Samples in a vacuum oven lie on one removable shelf, at up to 210 °C.

- It must take a 240 × 420 mm tray and 10 kg in all, and let heat and vapour through.
- It rests on four horizontal wires, 2.5 mm thick, two on each side. They reach inward from x ±140 to x ±115, measured from the chamber's middle. The rear pair stands 382 mm behind the front pair.
- Upright rails leave 280 mm between them. The chamber is 511 mm deep, and the front wires stand 64 mm behind its rim.
- Pulled forward by accident, the shelf must stop within 50 mm. Lifted a little, it must come right out.
- It meets water vapour and is wiped with alcohol; no coating may give off gas.

400 a year are needed.

Bare 5052 sheet, 1.52 mm thick, gives off nothing and spreads heat well. Laser and brake turn it into a tray of 277 × 476 mm with four 13 mm flanges pointing down. That leaves 1.7 mm to the rail at each side, and the aluminium grows only 1.3 mm in all.

The side flanges are the beams that rest on the wires. Each carries 50 N, which the tray spreads over 420 mm. On the 382 mm span that makes about 2,150 N·mm, or 50 MPa in the flange alone. A grid of 160 holes, 11 mm wide, lets vapour and heat through.

At the rear end of each side flange a lug hangs 6 mm lower. Its sloped rear edge rides over the wires on the way in, and its square front edge catches behind the rear pair after 38 mm of travel if the shelf's front edge stood 26 mm behind the rim, and after 47 mm if the shelf was pushed right back to the chamber's end. Lifting by 6 mm frees it. The rear flange is only 210 mm long, so it passes between the wires.

CAD program (FreeCAD, mm):

```python
"""Shelf. Perforated tray with four flanges turned down; it slides on those at the sides.
Their lugs ride in over the clips and catch behind the rear pair, so it comes out only when lifted. Origin: the middle of its top."""

import math
import FreeCAD as App
import Part
from FreeCAD import Vector

SHEET, SHEET_R = 1.52, 1.52  # the sheet's thickness and its inside bend radius
RELIEF = 1.5
SHELF_W = 277
SHELF_L = 476
SHELF_H = 13
SHELF_HOLE, SHELF_PITCH, SHELF_COUNT = 11, (25.4, 28), (10, 16)
SHELF_FRONT_W, SHELF_MITRE = 245, 9.5  # the front flange stops short of the corners
SHELF_BACK_W, SHELF_LEAD = 210, 3  # the rear flange passes between the clips, and the side flanges ride up on them
SHELF_SIDE_L = SHELF_L - 2 * (SHEET + SHEET_R + RELIEF)
SHELF_STOP_L, SHELF_STOP_H = 12, 6  # lugs at the side flanges' rear ends


def folded(x, y, height, thick, radius):
    """Section of bent stock: from the middle out to x, then down by height."""
    outer = radius + thick
    cx, cz = x - outer, -outer  # centre of the bend
    c = math.sqrt(0.5)
    a, b = Vector(x, y, -height), Vector(x, y, cz)
    d, e = Vector(cx, y, 0), Vector(0, y, 0)
    f, g = Vector(0, y, -thick), Vector(cx, y, -thick)
    h, i = Vector(x - thick, y, cz), Vector(x - thick, y, -height)
    edges = [
        Part.LineSegment(a, b),
        Part.Arc(b, Vector(cx + outer * c, y, cz + outer * c), d),
        Part.LineSegment(d, e),
        Part.LineSegment(e, f),
        Part.LineSegment(f, g),
        Part.Arc(g, Vector(cx + radius * c, y, cz + radius * c), h),
        Part.LineSegment(h, i),
        Part.LineSegment(i, a),
    ]
    return Part.Face(Part.Wire([edge.toShape() for edge in edges]))


end, low = SHELF_SIDE_L / 2, -SHELF_H - SHELF_STOP_H
flanges = [(0, SHELF_W, SHELF_SIDE_L, SHELF_LEAD), (90, SHELF_L, SHELF_BACK_W, SHELF_MITRE),
           (180, SHELF_W, SHELF_SIDE_L, SHELF_LEAD), (270, SHELF_L, SHELF_FRONT_W, SHELF_MITRE)]
parts = []
for turn, across, length, mitre in flanges:
    flange = folded(across / 2, -length / 2, SHELF_H, SHEET, SHEET_R).extrude(Vector(0, length, 0))
    corners = [e for e in flange.Edges
               if abs(e.CenterOfMass.z + SHELF_H) < 0.01 and abs(abs(e.CenterOfMass.y) - length / 2) < 0.01]
    flange = flange.makeChamfer(mitre, corners)
    parts.append(flange.rotated(Vector(0, 0, 0), Vector(0, 0, 1), turn))

for x in (-SHELF_W / 2, SHELF_W / 2 - SHEET):
    lug = Part.makePolygon([
        Vector(x, end, SHELF_LEAD - SHELF_H),
        Vector(x, end - SHELF_STOP_L, SHELF_LEAD - SHELF_H),
        Vector(x, end - SHELF_STOP_L, low),
        Vector(x, end - SHELF_LEAD - SHELF_STOP_H, low),
        Vector(x, end, SHELF_LEAD - SHELF_H),
    ])
    parts.append(Part.Face(lug).extrude(Vector(SHEET, 0, 0)))

shelf = parts[0].multiFuse(parts[1:]).removeSplitter()

holes = []
for i in range(SHELF_COUNT[0]):
    for j in range(SHELF_COUNT[1]):
        x = (i - (SHELF_COUNT[0] - 1) / 2) * SHELF_PITCH[0]
        y = (j - (SHELF_COUNT[1] - 1) / 2) * SHELF_PITCH[1]
        holes.append(Part.makeCylinder(SHELF_HOLE / 2, SHEET, Vector(x, y, -SHEET)))
shelf = shelf.cut(Part.makeCompound(holes))

result = shelf
Part.show(result)
```
